The outer sleeve of a 12-channel pipette head slides down 7 mm to push the used tips off. Heights are from the cones' ends.

- Twelve cones at 9 mm pitch, 5.6 mm across at 12 mm up. The tips' upper faces lie at 7 mm; their collars are 6.4 to 7.4 mm across.
- We estimate 6 N to free a tip, which is loose after 0.6 mm. Springs add 4 N. The thumb may feel 34 N at most.
- Inside, the fixed chassis is 110.6 x 14.6 mm, from 25 to 80 mm.
- A cap closes the top at 87.5 mm. Its outline is 117 x 20.3 mm with a 27.4 mm round collar in the middle. Its two latch arms, 3.8 mm across, come down 58.6 mm either side of the axis and hook outward at 71.5 mm.

It is unlatched by hand for cleaning, steamed at 121 °C and wiped with ethanol. 4,000 a year.

Twelve tips at once would need 12 x 6 + 4 = 76 N. Four need 28 N, so the lower end is stepped in three levels: the middle four tips, the next four, then the outer four. The steps are 0.7 mm apart, just more than the 0.6 mm that frees a tip. The last level starts 3 mm from its tips and frees them by 3.6 mm, which leaves 3.4 mm of travel to spare.

The 6.1 mm holes clear the cones and are smaller than any collar in the range.

PP, injection moulded with 1.5 mm walls, suits a large thin part that is handled, wiped and steamed. The sleeve widens from bottom to top. That is draft for the core, and it also means the gap to the chassis, about 0.3 mm a side at rest, grows as the sleeve slides down.

A tunnel along each side takes a latch arm, whose hook catches on the tunnel's lower mouth. Both faces bulge near the top to run into the cap's round collar.

CAD program (build123d, mm):

```python
"""Ejector sleeve."""

from build123d import *

DRAFT = 0.6
CUT = Mode.SUBTRACT
CHANNELS, PITCH = 12, 9  # one row of an SBS 96-well plate
CONE_L = 10
NOSE, CREASE, RIM, WALL = (CONE_L, 110.5, 11.5, 2), (24.5, 114.2, 18.1, 3), (87.5, 117, 20.3, 3.5), 1.5
STEP, STEPS, CONE_HOLE = 0.7, [(8 * PITCH, 9.4), (4 * PITCH, 8)], 6.1
BULGE_X = 63.5
COLLAR_R = 13.7
LATCH_X = 71.5
LATCH_Y = 58.6
LATCH_R = 3.2
ARM_R = 1.9


def across(x):
    """The plane square to the pipette's axis at x; its own x and y are Y and Z."""
    return Plane.YZ.offset(x)


def turned(*outline, mode=Mode.ADD, at=Pos()):
    """Revolves an outline of (x, radius) about the X axis."""
    with BuildSketch() as section:
        Polygon(*outline, align=None)
    return add_solid(at * revolve(section.sketch, Axis.X, mode=Mode.PRIVATE), mode)


def add_solid(solid, mode):
    return solid if mode == Mode.PRIVATE else add(solid, mode=mode)


def rounded(*sections, inset=0, mode=Mode.ADD):
    """A ruled body through rounded rectangles (x, width, thickness, radius)."""
    faces = []
    for x, width, thickness, radius in sections:
        with BuildSketch(across(x)) as section:
            RectangleRounded(width - 2 * inset, thickness - 2 * inset, radius - inset)
        faces.append(section.sketch)
    return loft(faces, ruled=True, mode=mode)


def bulge(inset=0, mode=Mode.ADD):
    """The bullet on both faces of the sleeve."""
    start, low = BULGE_X + inset, 9 - inset
    with BuildSketch() as section:
        with BuildLine():
            nose = RadiusArc((start, low), (BULGE_X + 9, COLLAR_R - 0.9 - inset), 13 - inset)
            Polyline(nose @ 1, (RIM[0], COLLAR_R - inset), (RIM[0], 0), (start, 0), nose @ 0)
        make_face()
    return revolve(section.sketch, Axis.X, mode=mode)


def sleeve_room(inset, mode):
    return rounded((NOSE[0] + inset, NOSE[1] + 0.24 * inset, NOSE[2] + 0.4 * inset, NOSE[3]), (CREASE[0] + 0.2 * inset, *CREASE[1:]), RIM, inset=inset, mode=mode)


with BuildPart() as sleeve:
    rounded(NOSE, CREASE, RIM)
    bulge()
    for k, (width, thickness) in enumerate(STEPS):  # the steps strip the tips four at a time
        with BuildSketch(across(NOSE[0] - k * STEP)):
            RectangleRounded(width, thickness, 2)
        extrude(amount=-STEP)
    for side in (1, -1):
        turned((LATCH_X, 0), (LATCH_X, LATCH_R - 0.45), (LATCH_X + 2, LATCH_R - 0.15), (RIM[0], LATCH_R), (RIM[0], 0), at=Pos(0, side * LATCH_Y))
        with BuildSketch(Plane((CREASE[0], side * (CREASE[1] / 2 - 0.35), 0), (1, side * 0.02, 0), (-0.02, side, 0))):
            with Locations((15.5, 0)):
                SlotOverall(53, 5)
        extrude(amount=3, taper=-30, mode=CUT)
    sleeve_room(WALL, CUT)
    bulge(WALL, CUT)
    for side in (1, -1):  # tunnels for the cap's latches
        turned((LATCH_X, 0), (LATCH_X, ARM_R + 0.05), (RIM[0], ARM_R + 0.2), (RIM[0], 0), at=Pos(0, side * LATCH_Y), mode=CUT)
        with BuildSketch(across(RIM[0])):
            with Locations((side * (LATCH_Y - 1.5), 0)):
                Rectangle(3, 2 * ARM_R + 0.3)
        extrude(amount=LATCH_X - RIM[0], taper=DRAFT, mode=CUT)
    with BuildSketch(across(0)):
        with GridLocations(PITCH, 0, CHANNELS, 1):
            Circle(CONE_HOLE / 2)
    extrude(amount=NOSE[0] + 2 * WALL, mode=CUT)

result = sleeve.part
```
